The elbow links a painting robot's lower arm to its forearm and houses the roll motor, under 0.35 bar. Datum: middle of the cross axis; x forward, y left, z up.

- Between arm cheeks at y = 75 and -82.
- Left: gear output face at y = 49, spigot 30, eight M6 on a 42 circle from 22.5°, 4 mm pin on that circle; case 86; seal 86 x 100 x 7.
- Right: bearing 70 x 90 x 10, seal 70 x 92 x 7.
- Front: roll axis at z = 75. A collar seats at x = 65, pilot 84 x 10, M5 on an 88 square, pin 4 at y = 54.
- Top, z = 140: M8 at x = -10 and 45, y = -35 and 30.
- Motor, 60 square, from behind: x = 28 to -76, z = 21.
- Back: a domed cover on a 1 mm gasket, held by six M5; its two jacking screws push on the elbow's rim.
- Past 90° up and 70° down it must stop on the arm's buffers, 17 across, at (x, z) = (-69, -31) for up and (86, 2) for down, which reach in to y = 67.

Peak torque 178 N m. 400 a year.

Two cross bores, a front pilot and a motor all open into one airtight room, so I cast it in sand round cores, in A356, with 7 mm walls. The thinnest place is a ring round the gear's case, from y = 51 to 55, where the bore leaves 3 mm. At 178 N m its shear is 178,000 / (2 x pi x 46.5² x 3) = 4.4 MPa, which A356 bears easily.

The gear's spigot bore and the bearing's seat share one axis. They are bored in one set-up, in line within 0.03 mm, or the two supports would fight each other. The bosses end at y = 72 and -78, which leaves 3 and 4 mm to the cheeks.

The wall behind the gear output is 9 mm thick. At 178 N m each M6 has to hold 178 / 0.021 / 8 = 1.06 kN by friction, with the pin beside them. The screws' side of that wall is machined, so that all eight heads bear.

The whole back is open, on a face that leans 15°, so the motor goes in from there. Six M5 threads and three more bosses line its rim. Inner bosses back up the M8 threads, which are 16 deep. The pattern draws along y, and the four pads round these threads would catch in the sand, so they must be loose pieces on it. A cast block on the left side meets the stop buffers.

CAD program (build123d, mm):

```python
"""Elbow."""

from functools import cache
from math import acos, atan2, cos, degrees, dist, radians, sin, tan
from typing import NamedTuple
from build123d import *

ROLL_RISE = 75
DRAFT = tan(radians(1.2))
STOCK = 2  # on cast faces that are machined
WALL = 7
LEAD = 0.5  # lead-in of a seat
CORD = 1.5
CRUSH = 1.38
LARGE_SEAT = 0.02
POINT = tan(radians(20))  # a 140 degree drill's cone
PITCH = {3: 0.5, 4: 0.7, 5: 0.8, 6: 1, 8: 1.25, 12: 1.75, 16: 1.5, 32: 1.5}
CLEAR = {3: 3.4, 4: 4.5, 5: 5.5, 6: 6.6, 8: 9}
WIDE_MARK = 6.35
DOWELS = {3: 8, 4: 10, 5: 16, 6: 16, 10: 20}  # ISO 2338: diameter and length; half of each is pressed in
ALONG_Y = Rot(-90, 0, 0)
HEAD_RIGHT = -78
ARM_HIGH_R = 72
U_LUG = (86, 322)
ELBOW_R, ELBOW_TOP, ELBOW_FRONT, ELBOW_RIGHT, ELBOW_LEFT, ELBOW_EDGE = 64, 136, 55, -66, 62, 16
ELBOW_BOSS_LEFT, ELBOW_PAD, U_BLOCK = 72, 140, (84, 100)  # the stop block lies between two angles
SEAM_LEAN, SEAM_AT, SEAM_LOW, SEAM_HIGH = 15, 61.5, -83, 126
COLLAR_BACK = 55
COLLAR_FACE = 65
COLLAR_PILOT = 84
COLLAR_SCREWS = 88
COLLAR_DOWEL = 54  # left of the R axis
TOOL_SHOULDER = 40


class Reducer(NamedTuple):
    """A strain wave unit. z runs from its output face toward its input."""
    size: int
    ratio: int
    flange: float
    bolts: tuple  # circle, count, thread, first angle
    body: float
    seat: float
    length: float
    hub: float
    output: tuple  # circle, count, thread
    bore: float
    bearing: float  # z at which the output ring ends
    cup: float
    grams: tuple  # wave generator, bearing case, circular spline, output ring, flexspline
    dowels: tuple  # diameters in the output and in the case
    nose: float = 3  # how far the output ring stands out of the case
    nested: float = 0  # how deep the cup lies inside the output ring
    spigot: tuple = None  # on the output face: diameter and length
    step: float = 0  # how much larger than its body the case's pilot is

    @property
    def foot(self):
        """z of the cup's mounting face."""
        return self.bearing - self.nested

    @property
    def pilot(self):
        return self.body + self.step


REDUCERS = {"S": Reducer(32, 50, 152, (141, 12, 6, 0), 130, 41, 53, 110, (62, 8, 8), 36, 22.5, 82, (350, 1400, 630, 1060, 125), (6, 5), nose=6, nested=11.5),
            "L": Reducer(32, 80, 122, (112, 12, 5, 0), 100, 45, 57, 80, (55, 8, 8), 22, 15, 82, (480, 840, 330, 510, 140), (6, 4), spigot=(34, 4)),
            "U": Reducer(25, 80, 107, (96, 10, 5, 13.5), 86, 36, 46, 64, (42, 8, 6), 22, 12, 63, (260, 710, 250, 260, 80), (4, 4), spigot=(30, 4)),
            "R": Reducer(20, 50, 80, (72, 8, 4, 22.5), 80, 22, 34, 64, (40, 8, 4), 24, 13.5, 54, (85, 340, 130, 150, 50), (4, 4), nested=8.5),
            "B": Reducer(20, 80, 79, (72, 8, 3, 0), 58, 20, 26, 42, (27, 6, 4), 16, 9.5, 51, (115, 150, 90, 85, 45), (4, 3), spigot=(19, 3), step=6),
            "T": Reducer(14, 50, 55, (48, 6, 3, 0), 41, 10, 30, 30, (17, 6, 3), 10, 6.5, 36, (47, 128, 85, 29, 27), (3, 3), nose=1)}
BEARINGS = {"625": (5, 16, 5), "6800": (10, 19, 5), "6900": (10, 22, 6), "6003": (17, 35, 10), "6806": (30, 42, 7), "6807": (35, 47, 7), "6809": (45, 58, 7), "6814": (70, 90, 10)}
SEALS = {"S": (130, 145, 7), "L": (100, 115, 7), "U": (86, 100, 7), "R": (80, 90, 5), "B": (58, 66, 4), "T": (TOOL_SHOULDER, 47, 4), "stub": (70, 92, 7), "holder": (30, 42, 5),
         "S input": (45, 58, 7), "L input": (20, 35, 5), "U input": (20, 35, 5), "R input": (35, 47, 5), "B input": (12, 22, 4), "mitre input": (10, 19, 4),
         "S tube": (30, 37, 4), "R tube": (20, 26, 4)}
OUTPUT_AT = {"S": 264, "L": 31, "U": 49, "R": 104, "B": 21, "T": 70.5}  # each output face along its axis
OUTPUT_WALL = {"S": 10, "L": 10, "U": 9, "R": 10, "B": 5}


def facing(way, at=0.0):
    """The plane that looks along way."""
    planes = {"+Z": Plane.XY.offset(at), "-Z": Plane((0, 0, at), (1, 0, 0), (0, 0, -1)), "-Y": Plane.XZ.offset(-at), "+Y": Plane((0, at, 0), (1, 0, 0), (0, 1, 0)),
              "+X": Plane.YZ.offset(at), "-X": Plane((at, 0, 0), (0, 1, 0), (-1, 0, 0))}
    return planes[way]


def spots(way, at, points):
    """A place at each point, with its z along way. Points are (x, y) on Z planes, (x, z) on Y planes and (y, z) on X planes."""
    flip = 1 if way in ("+Z", "-Y", "+X") else -1
    return [facing(way, at).location * Pos(u, flip * v) for u, v in points]


def spot(way, at, point=(0, 0)):
    return spots(way, at, [point])[0]


def on(place, points, z=0.0):
    return [place * Pos(u, v, z) for u, v in points]


def polar(r, angle, centre=(0, 0)):
    return centre[0] + r * cos(radians(angle)), centre[1] + r * sin(radians(angle))


def ring(pcd, count, start=0.0, centre=(0, 0)):
    return [polar(pcd / 2, start + 360 * k / count, centre) for k in range(count)]


def grid(width, height, centre=(0, 0)):
    return [(centre[0] + i * width / 2, centre[1] + j * height / 2) for i, j in ((1, 1), (-1, 1), (-1, -1), (1, -1))]


def corners(u0, u1, v0, v1, r):
    """The corner circles of a rounded rectangle."""
    return [(u1 - r, v0 + r, r), (u1 - r, v1 - r, r), (u0 + r, v1 - r, r), (u0 + r, v0 + r, r)]


def panel(size, r, centre=(0, 0), inset=0.0):
    return corners(centre[0] - size[0] / 2 + inset, centre[0] + size[0] / 2 - inset, centre[1] - size[1] / 2 + inset, centre[1] + size[1] / 2 - inset, r)


def wrap(circles, inset=0.0):
    """The closed line round circles (u, v, r), anticlockwise; a negative r is a hollow. Gives (start, middle, end, r) of each arc; straights lie between them."""
    circles = [(u, v, r - inset) for u, v, r in circles]
    normals = [degrees(atan2(b[1] - a[1], b[0] - a[0]) - acos(round((a[2] - b[2]) / dist(a[:2], b[:2]), 12))) for a, b in zip(circles, circles[1:] + circles[:1])]
    arcs = []
    for (u, v, r), come, go in zip(circles, normals[-1:] + normals, normals):
        sweep = (go - come) % 360 if r > 0 else -((come - go) % 360)
        arcs.append((*(polar(r, come + sweep * f, (u, v)) for f in (0, 0.5, 1)), r))
    return arcs


def outline(circles, inset=0.0, plane=Plane.XY):
    """The face inside wrap(circles), on a plane."""
    arcs = wrap(circles, inset)
    with BuildSketch(plane) as sketch:
        with BuildLine():
            for (start, middle, end, _), following in zip(arcs, arcs[1:] + arcs[:1]):
                ThreePointArc(start, middle, end)
                if dist(end, following[0]) > 1e-4:
                    Line(end, following[0])
        make_face()
    return sketch.sketch.face()


def prism(face, way, a, b):
    """A sketch drawn out along X, Y or Z from a to b."""
    plane = facing("-Y", b) if way == "Y" else facing("+" + way, a)
    with BuildPart() as part:
        extrude(plane.location * face, amount=b - a, dir=plane.z_dir)
    return part.part


def drafted(circles, y0, y1, inset=0.0, rim=None, slope=DRAFT, edge=0):
    """A side view drawn out from y0 to y1, with draft from the parting at y = 0. It has its given size at y = rim; edge rounds both end faces."""
    rim = max(-y0, y1) if rim is None else rim
    with BuildPart() as part:
        loft([outline(circles, inset + (abs(y) - rim) * slope, facing("-Y", y)) for y in ([y0, 0, y1] if y0 < 0 < y1 else [y0, y1])], ruled=True)
        if edge:
            fillet([e for k in (0, -1) for e in part.faces().sort_by(Axis.Y)[k].edges()], edge)
    return part.part


def turned(profile, place=Location(), blends=()):
    """A profile of (r, z) revolved about the z of a place. blends: (index of a corner, radius)."""
    with BuildPart() as part:
        with BuildSketch(Plane(place * Rot(90, 0, 0))) as sketch:
            Polygon(*profile, align=None)
            for k, r in blends:
                fillet(sketch.vertices().sort_by_distance((*profile[k], 0))[0], r)
        revolve(axis=Axis(place))
    return part.part


def barrel(r, y0, y1, centre=(0, 0), edge=0):
    """A round body along y, with draft from the parting at y = 0."""
    side = [(r + (max(-y0, y1) - abs(y)) * DRAFT, y) for y in ([y0, 0, y1] if y0 < 0 < y1 else [y0, y1])]
    return turned([(0, y0), *side, (0, y1)], Pos(centre[0], 0, centre[1]) * ALONG_Y, [(1, edge), (len(side), edge)] if edge else ())


def rod(d, way, a, b, centre=(0, 0), bore=0):
    """A cylinder along X, Y or Z from a to b."""
    return turned([(bore / 2, 0), (d / 2, 0), (d / 2, b - a), (bore / 2, b - a)], spot("+" + way, a, centre))


def block(x0, x1, y0, y1, z0, z1, edge=0):
    with BuildPart() as part:
        with Locations((x0, y0, z0)):
            Box(x1 - x0, y1 - y0, z1 - z0, align=(Align.MIN,) * 3)
        if edge:
            fillet(part.edges(), edge)
    return part.part


def blend(part, shape, r, mode=Mode.ADD):
    """Adds a shape to the part that is being built, or cuts it out, and rounds the edges where the two meet."""
    before = part.part
    add(shape, mode=mode)
    fillet(new_edges(before, shape, combined=part.part), r)


class Cut(NamedTuple):
    """Like features, each under a place whose z points out of the work.

    kind: "tap" (d is the thread), "drill", "ream", "mill" (a round recess), "seat" (a bore that fits, with a lead-in),
    "slot" or "keyseat" (runs for `run` along the place's x), "keyway" (reaches `run` from the axis), "face" (a cutter of d goes round the circles in `run`)
    or "back" (the far side of a wall, faced through the hole `cored`).
    above: how far metal stands over the place. cored: the hole that the casting already has in its floor. lead: a seat's chamfer.
    in_line: a seat that is bored in one set-up with the other seat of its joint.
    """
    kind: str
    name: str
    places: list
    d: float
    depth: float
    through: bool = False
    above: float = 0.0
    cored: float = 0.0
    run: object = None
    lead: float = LEAD
    in_line: bool = False

    @property
    def core(self):
        return round(self.d - PITCH[self.d], 1) if self.kind == "tap" else self.d - 0.2 * (self.kind == "ream")

    @property
    def drilled(self):
        """Depth of the drill's full diameter."""
        if self.kind == "ream":
            return self.depth + 1 + 1.5 * self.through
        return self.depth + (0.3 if self.through else 2 * PITCH[self.d] if self.kind == "tap" else 0)


def tapped(name, places, d, depth, through=False):
    return Cut("tap", name, places, d, depth, through)


def drilled(name, places, d, depth):
    return Cut("drill", name, places, d, depth, True)


def dowel_hole(name, place, d, through=0.0, depth=None):
    """through: the thickness of a wall that it passes."""
    return Cut("ream", name, [place], d, through or depth or DOWELS[d] / 2, bool(through))


def faced(name, places, d, cored=0, above=STOCK):
    return Cut("mill", name, places, d, 0, above=above, cored=cored)


def stepped(name, place, steps, cords={}, in_line=None):
    """A cored bore in steps of (kind, d, depth from the place); the last one goes through. cords: the O-ring at the mouth of a diameter. in_line: the diameter that is line-bored."""
    tops, holes = [0] + [s[2] for s in steps], [s[1] - 2 * STOCK for s in steps[1:] + steps[-1:]]
    return [Cut(kind, f"{name} {d:g}", [place * Pos(0, 0, -top)], d, depth - top, depth == steps[-1][2], cored=hole, lead=CRUSH * cords[d] if d in cords else LEAD, in_line=d == in_line)
            for (kind, d, depth), top, hole in zip(steps, tops, holes)]


def cored(cuts, out=20):
    """The core for a stepped bore, with stock left all round."""
    profile, z = [(0, out)], 0
    for k, c in enumerate(cuts):
        profile += [(c.d / 2 - STOCK, -z + STOCK if k else out), (c.d / 2 - STOCK, -(z := z + c.depth) + (-STOCK - 1 if c.through else STOCK))]
    return turned([*profile, (0, profile[-1][1])], cuts[0].places[0])


def cutter(c):
    """What a feature takes out, about its place."""
    r, top = c.d / 2, c.above + 0.01 * (c.depth > 0)
    if c.kind == "face":
        return prism(outline(c.run, -r), "Z", 0, c.above + 1)
    if c.kind == "keyway":
        return block(0, c.run, -r, r, -c.depth - 1, 1)
    if c.kind == "back":
        return rod(c.d, "Z", -c.depth, 0)
    if c.kind in ("slot", "keyseat"):
        return prism(outline([(0, 0, r), (c.run, 0, r)]), "Z", -c.depth, c.above + 1)
    if c.kind == "seat":
        return turned([(0, top), (r + c.lead + top, top), (r, -c.lead), (r, -c.depth), (0, -c.depth)])
    if c.kind == "mill" or c.through:
        return turned([(0, c.above + 1), (r, c.above + 1), (r, -c.depth), (0, -c.depth)])
    core = c.core / 2
    return turned([(0, top + 1), (r, top + 1), *([(r, -c.depth), (core, -c.depth)] if core < r else []), (core, -c.drilled), (0, -c.drilled - core * POINT)])


def machine(cuts):
    """Cuts the features into the part that is being built."""
    for c in cuts:
        tool = cutter(c)
        add([place * tool for place in c.places], mode=Mode.SUBTRACT)


def output_holes(axis):
    """The places of a reducer's output screws about its axis. S goes without two of its ring."""
    pcd, count, _ = REDUCERS[axis].output
    return [(u, v) for u, v in ring(pcd, count, 180 / count) if axis != "S" or v > -pcd / 4]


def output_pin(axis):
    pcd, count, _ = REDUCERS[axis].output
    return {"S": polar(pcd / 2, 180 / count - 90), "T": (pcd / 2 + 3, 0)}.get(axis, (pcd / 2, 0))


def output_bore(axis, place, mouth, *hole):
    """A link's bore on a reducer: seal, room round the body, pilot, and the hole through the wall, in steps (kind, d, depth). mouth: z of the link's face.

    Where the joint has a second bearing the pilot is the hole through the wall, which is bored from that bearing's side and takes the output ring's spigot.
    """
    g, (_, seal_d, seal_w) = REDUCERS[axis], SEALS[axis]
    steps = [("mill", g.hub + 1, 0), ("seat", g.spigot[0], OUTPUT_WALL[axis])] if g.spigot else [("seat", g.hub, 0), *hole]
    return stepped(f"{axis} bore", place * Pos(0, 0, mouth), [("seat", seal_d, seal_w), ("mill", g.body + 4, mouth - g.nose + 1), *((kind, d, mouth + depth) for kind, d, depth in steps)],
                   in_line=g.spigot and g.spigot[0])


def output_wall(axis, place):
    """The holes for a reducer's output screws and dowel. R's screws come from inside its cup."""
    g, wall, holes = REDUCERS[axis], OUTPUT_WALL[axis], on(place, output_holes(axis))
    return [tapped("R output screws", holes, g.output[2], wall, True) if axis == "R" else drilled(f"{axis} output screws", holes, CLEAR[g.output[2]], wall),
            dowel_hole(f"{axis} output dowel", place * Pos(*output_pin(axis)), g.dowels[0], wall)]


def support_bore(centre):
    """The seats for a stub's seal and 6814 bearing."""
    d = BEARINGS["6814"][1] - LARGE_SEAT
    return stepped("support bore", spot("-Y", HEAD_RIGHT, centre), [("seat", *SEALS["stub"][1:]), ("seat", d, 18), ("mill", 82, 24)], in_line=d)


U_DRIVE = spot("+Y", OUTPUT_AT["U"])  # in the elbow
SEAM_WAY = Vector(-cos(radians(SEAM_LEAN)), 0, sin(radians(SEAM_LEAN)))
SEAM = Plane(SEAM_WAY * SEAM_AT + Vector(0, (ELBOW_LEFT + ELBOW_RIGHT) / 2, 0), (0, -1, 0), SEAM_WAY).location
ELBOW_HALF = (ELBOW_LEFT - ELBOW_RIGHT) / 2
ELBOW_SIDE = [(0, 0, ELBOW_R), (ELBOW_FRONT - 18, ELBOW_TOP - 18, 18), (-130, ELBOW_TOP - 18, 18), (-130, 18 - ELBOW_R, 18)]
ELBOW_BACK = corners(-ELBOW_HALF, ELBOW_HALF, SEAM_LOW, SEAM_HIGH, ELBOW_EDGE + 1)
ELBOW_SCREWS = [(side * u, v, 90 - side * (90 - a)) for u, v, a in ((43, 116, 90), (55, 30, 0), (55, -62, 0)) for side in (1, -1)]
ELBOW_JACKS = [(-33, 116, 90), (46, -73, 270)]
ELBOW_BOSSES = [*ELBOW_SCREWS, *ELBOW_JACKS, (51, -68, 315)]  # the last fills the corner between two others
ELBOW_PADS = grid(55, 65, (17.5, -2.5))
COLLAR = [(44, -44, 10), (40, 0, 20), (44, 44, 10), (0, 35, 20), (-44, 44, 10), (-43, 0, 20), (-44, -44, 10), (0, -35, 20)]
COLLAR_PLACE = spot("+X", COLLAR_FACE, (0, ROLL_RISE))
U_BORE = output_bore("U", U_DRIVE, ELBOW_BOSS_LEFT - OUTPUT_AT["U"])
U_SUPPORT = support_bore((0, 0))
COLLAR_BORE = stepped("collar pilot", COLLAR_PLACE, [("seat", COLLAR_PILOT, COLLAR_FACE - COLLAR_BACK)], {COLLAR_PILOT: CORD})
ELBOW_CUTS = [
    Cut("face", "cover face", [SEAM], 50, 0, above=STOCK, run=[(u, v, r - 8) for u, v, r in ELBOW_BACK]),
    tapped("cover", on(SEAM, [s[:2] for s in ELBOW_SCREWS]), 5, 11),
    faced("left boss", [spot("+Y", ELBOW_BOSS_LEFT)], 118, SEALS["U"][1] - 2 * STOCK),
    *U_BORE, *output_wall("U", U_DRIVE),
    Cut("slot", "zero mark", [spot("+Y", ELBOW_BOSS_LEFT, (0, ARM_HIGH_R + 2)) * Rot(0, 0, -90)], WIDE_MARK, 1.5, run=22),
    faced("right boss", [spot("-Y", HEAD_RIGHT)], 114, 86),
    *U_SUPPORT,
    faced("U screw seats", [spot("-Y", OUTPUT_AT["U"] - OUTPUT_WALL["U"])], 56, U_BORE[-1].cored),
    Cut("face", "collar face", [COLLAR_PLACE], 32, 0, above=STOCK, run=panel((96, 84), 4)),
    *COLLAR_BORE,
    tapped("collar", on(COLLAR_PLACE, grid(COLLAR_SCREWS, COLLAR_SCREWS)), 5, 11.5),
    dowel_hole("collar's dowel", COLLAR_PLACE * Pos(COLLAR_DOWEL), 4),
    faced("equipment pads", spots("+Z", ELBOW_PAD, ELBOW_PADS), 24),
    tapped("equipment pads", spots("+Z", ELBOW_PAD, ELBOW_PADS), 8, 16),
]


@cache
def elbow_skin():
    body = drafted(ELBOW_SIDE, ELBOW_RIGHT, ELBOW_LEFT, edge=ELBOW_EDGE)
    with BuildPart() as collar_pad:
        add(body)
        blend(collar_pad, prism(Pos(0, ROLL_RISE) * outline(COLLAR), "X", ELBOW_FRONT - 20, COLLAR_FACE + STOCK), 2)
    with BuildPart() as part:
        add(body)
        for boss in (barrel(55, HEAD_RIGHT - STOCK, ELBOW_RIGHT + 14, edge=3), barrel(57, ELBOW_LEFT - 14, ELBOW_BOSS_LEFT + STOCK, edge=3)):
            blend(part, boss, 3)
        add(drafted([(*polar(r, U_BLOCK[k]), 8) for r, k in ((47, 0), (U_LUG[0], 0), (U_LUG[0], 1), (47, 1))], ELBOW_LEFT - 3, ELBOW_BOSS_LEFT, edge=1.5))  # the U stop
        for x, y in ELBOW_PADS:
            blend(part, turned([(0, -10), (11, -10), (9.5, STOCK), (0, STOCK)], Pos(x, y, ELBOW_PAD)), 2)
        add(collar_pad.part)
        split(bisect_by=Plane(SEAM).offset(STOCK), keep=Keep.BOTTOM)
    return part.part


@cache
def elbow_room():
    wall = OUTPUT_AT["U"] - OUTPUT_WALL["U"] - STOCK
    with BuildPart() as part:
        add(drafted(ELBOW_SIDE, ELBOW_RIGHT + WALL, ELBOW_LEFT - WALL, inset=WALL, edge=ELBOW_EDGE - WALL))
        add(prism(outline(corners(-43, 43, 0, ROLL_RISE + 43, 20)), "X", 0, COLLAR_BACK))
        add([rod(96, "Y", wall, 80), rod(106, "Y", -90, HEAD_RIGHT + 24)], mode=Mode.SUBTRACT)
        add([turned([(0, -16), (8, -16), (8, 30), (0, 30)], p) for p in on(SEAM, [s[:2] for s in ELBOW_BOSSES])], mode=Mode.SUBTRACT)
        add([rod(17, "Z", ELBOW_PAD - 23, ELBOW_PAD, p) for p in ELBOW_PADS], mode=Mode.SUBTRACT)
        add([rod(15, "X", COLLAR_FACE - 17, COLLAR_FACE, p) for p in grid(COLLAR_SCREWS, COLLAR_SCREWS, (0, ROLL_RISE))], mode=Mode.SUBTRACT)
        split(bisect_by=Plane(SEAM).offset(12), keep=Keep.BOTTOM)
        add([cored(U_BORE), cored(U_SUPPORT), cored(COLLAR_BORE)])
    return part.part


skin = elbow_skin()
room = elbow_room()
cuts = ELBOW_CUTS

with BuildPart() as part:
    add(skin)
    add(room, mode=Mode.SUBTRACT)
    machine(cuts)

result = part.part
```
